Inside a fogging robot, a circuit board stands upright on a steel frame in damp air and needs a guard against drips and stray hands. The board is 120 mm wide and 80 mm high, and its front face is 8.1 mm from the frame; its tallest component stands 12.5 mm off that face. Four spacers with M3 threads, 110 × 70 mm apart, end 17 mm off it. Leads up to 6 mm thick leave level plugs, with their middles 3.4 mm off the board: upward at 24 mm left and 22 mm right of the board's middle, downward at 38 and 16 mm left and 4 and 37 mm right. The leads are plugged in before the guard goes on. The robot's outer wall is 42 mm from the frame. It carries no load beyond a touch. Yearly need: 300.

Six leads are already in place when the guard arrives, so each opening must be a notch that runs out to the rim, not a hole. A box with six notches in two walls, for 300 a year, suits nylon powder printing: no tool, and no draft on the walls. PA12 stands the damp.

- The lid's inside rests on the spacers, 17 mm off the board and 4.5 mm over the tallest part. Four 3.4 mm holes take the screws.
- The rim stops 0.5 mm short of the frame, so that the spacers, not the rim, set its place.
- Inside, it is 125 × 117 mm. That leaves 2.5 mm beside the board, but 18.5 mm above and below it, where plugs and leads need the room.
- The notches are 7 mm wide and end in a half-round centred on the lead.
- Left open, the two upper notches would let drips in: each opens the top wall over 7 × 14.5 mm, round a lead of 6 mm at most, and water could also run down the lead into its plug. So two pads of self-adhesive closed-cell sponge, 20 × 20 × 3 mm, go on top of the guard over these notches and against the frame, once it is screwed down. Each is slit from the frame's side to a hole 1 mm smaller than its lead, centred 11.5 mm from the frame, and so closes round the lead. It covers the wall for 6.5 mm on each side of the notch and 5 mm past its end.

The walls are 1.5 mm, enough for a guard that is only touched.

CAD program (CadQuery, mm):

```python
"""Board shield. It closes the mist board in against its frame, and has a notch for each lead. z = 0 is the board's face."""

import math
import cadquery as cq

SIDES = (-1, 1)
CLEAR = {3: 3.4, 4: 4.5, 5: 5.5, 6: 6.6}  # clearance holes, ISO 273 medium
BOARD = (120, 80, 1.6)
BOARD_BOLTS = (110, 70)
STANDOFF_L = 8
MIST_PLUGS = {"supply": (-38, -27), "bus": (-16, -30.5), "tank float": (4, -30.5), "lights": (37, -30.5), "tray": (-24, 30.5), "atomisers": (22, 30.5)}
FRAME_T = 1.5
SHIELD = (128, 120, 18.5)
SHIELD_WALL = 1.5


def corners(size, x=0, y=0):
    """The four places of a rectangular bolt pattern."""
    return [(x + i * size[0] / 2, y + j * size[1] / 2) for i in SIDES for j in SIDES]


LEAD_UP = 3.4  # of a level plug's lead over its board

rim = FRAME_T - STANDOFF_L - BOARD[2] + 0.5
shield = (
    cq.Workplane("XY")
    .workplane(offset=rim)
    .rect(SHIELD[0], SHIELD[1])
    .extrude(SHIELD[2] - rim)
    .edges("|Z")
    .fillet(5)
    .faces("<Z")
    .shell(-SHIELD_WALL)
    .faces(">Z")
    .workplane(origin=(0, 0, SHIELD[2]))
    .pushPoints(corners(BOARD_BOLTS))
    .hole(CLEAR[3])
)
for x, y in MIST_PLUGS.values():  # slit sponge pads close the two upper notches round their leads
    notch = (
        cq.Workplane("XZ")
        .center(x, rim)
        .slot2D(2 * (LEAD_UP - rim) + 7, 7, 90)
        .extrude(-math.copysign(SHIELD[1], y))
    )
    shield = shield.cut(notch)

result = shield
```
